In a pool cleaner's gearbox a fork rocks between two positions. A sprung lever must hold it in either, and throw it over once a slow cam has pushed it past the middle.

Datum: the fork's pivot axis, on the plate that carries everything; x toward the spring, in mm.

- The fork's beak has a nose of radius 0.8, centred 17.2 from the pivot, and swings 11.5 degrees to each side of x. It spans heights 1.6 to 5.8.
- The lever turns on a post, 4.75 across and 4.4 high, at (17.5, -19).
- A spring 7 across pushes toward the fork along y = 0 at height 3.7. Its end rests at x = 22.9, with 12.5 N there and 2.15 N more for each millimetre.
- A gear passes over the post at height 5.0. Over the beak, 7.4 is free.
- At the fork's working end, 36 from its pivot, the throw should give 4 N or more, friction aside.

It works in sandy water without grease; 60,000 a year.

Holding at both ends and pushing away from the middle is the work of a roof-shaped cam face. The lever's head has two flanks at 40 degrees that meet in a ridge on y = 0, and the beak rests on one or the other.

At rest the spring's 12.5 N acts 19 mm from the post. The flank's push on the beak passes the post at 12.3 mm when the beak lies on the post's side of the ridge, and at 16.7 mm on the far side, so it is 19.3 or 14.2 N. It stands at 40 + 11.5 = 51.5° to the beak's arm. On the far side the throw is thus 14.2 x sin 51.5° x 17.2 / 36 = 5.3 N at the fork's end, and on the post's side 7.2 N, before friction: both over the 4 N. To pass the ridge, the beak lifts the head by about 2.7 mm. On a 19 mm arm that is a little over 8 degrees, and the spring rises to some 18 N. The ridge is rounded to 0.8 mm to spare it wear. Round on round, with a friction of 0.2, the beak can hang within (0.8 + 0.8) x 0.2 = 0.3 mm of the middle, so the cam must push it at least that far past.

Acetal suits the wet sliding and moulds in one shot. The head is 7.2 mm high, to give the beak and the spring a full face. The arm is half as high and the boss stops at 4.6 mm, under the gear. A 5 mm hole through the boss drops over the post.

The model, in CadQuery:

```python
"""Jumper. A sprung lever whose roof holds the fork at either end of its swing, and throws it over the middle. Drawn at rest.

The origin is the cleaner's: the fork's pivot stands at FORK_AT, (133.5, 33.4), and the plate's top is at z = BRIDGE_TOP, 84.5.
"""

import math
import cadquery as cq

WALL = 2.4
DRAFT = 1.0
LEAST_DRAFT = 0.6  # the head
AXIS_Z = 110  # the gear over the post has its underside MITRE_BACK below this height
BOX_X = 145  # that gear's axis
MITRE_BACK = 20.5
BRIDGE_Z = 82.1
FORK_ARM = 36
FORK_LEAN = 19
FORK_SWING = 23
FORK_PIVOT_D = 5
BEAK_ARM = 17.2
BEAK_R = 0.8
ROOF_ANGLE = 40
JUMPER_AT = (151, 14.4)
JUMPER_BACK_X = 156.4
SNAP_Z = 88.2
SIDES = (1, -1)


def polar(r, degrees):
    return r * math.cos(math.radians(degrees)), r * math.sin(math.radians(degrees))


def seen_from(point, r, degrees):
    return tuple(a + b for a, b in zip(point, polar(r, degrees)))


IDLER_AT = (BOX_X, 0)
BRIDGE_TOP = BRIDGE_Z + WALL
FORK_REACH, FORK_HALF_THROW = polar(FORK_ARM, FORK_SWING / 2)
FORK_AT = seen_from(IDLER_AT, FORK_REACH, 90 + FORK_LEAN)

(x, y), ridge, (cos, sin) = seen_from(FORK_AT, BEAK_ARM, -FORK_SWING / 2), FORK_AT[1], polar(1, ROOF_ANGLE)
peak, foot, (u, v) = (x + (BEAK_R - (ridge - y) * sin) / cos, ridge), BRIDGE_TOP + 0.05, JUMPER_AT
eaves = [seen_from(peak, 7, way * (90 - ROOF_ANGLE)) for way in SIDES]
head = [peak, eaves[1], (JUMPER_BACK_X, eaves[1][1]), (JUMPER_BACK_X, eaves[0][1]), eaves[0]]
head_sketch = cq.Sketch().polygon([*head, peak]).vertices().fillet(BEAK_R).reset()
lower_head, upper_head = [
    cq.Workplane("XY", origin=(0, 0, SNAP_Z)).placeSketch(head_sketch).extrude(z - SNAP_Z, taper=LEAST_DRAFT)
    for z in (foot, 2 * SNAP_Z - foot - 0.1)
]
arm = [(u - 2, v), (u + 2.5, v), (JUMPER_BACK_X - 0.3, ridge - 4), (eaves[1][0] + 0.3, ridge - 4)]

part = lower_head.union(upper_head)
part = part.polyline(arm).close().extrude(foot - SNAP_Z, taper=DRAFT)
for z in (foot, AXIS_Z - MITRE_BACK - 0.4):
    part = part.moveTo(u, v).circle((FORK_PIVOT_D + 3.6) / 2).extrude(z - SNAP_Z, taper=DRAFT)

pivot_hole = cq.Workplane("XY", origin=(u, v, foot)).circle(FORK_PIVOT_D / 2).extrude(5)
cored_hole = cq.Workplane("XY", origin=(JUMPER_BACK_X - 3.3, ridge, foot)).circle(2.8 / 2).extrude(5.4, taper=DRAFT)

result = part.cut(pivot_hole).cut(cored_hole)
```
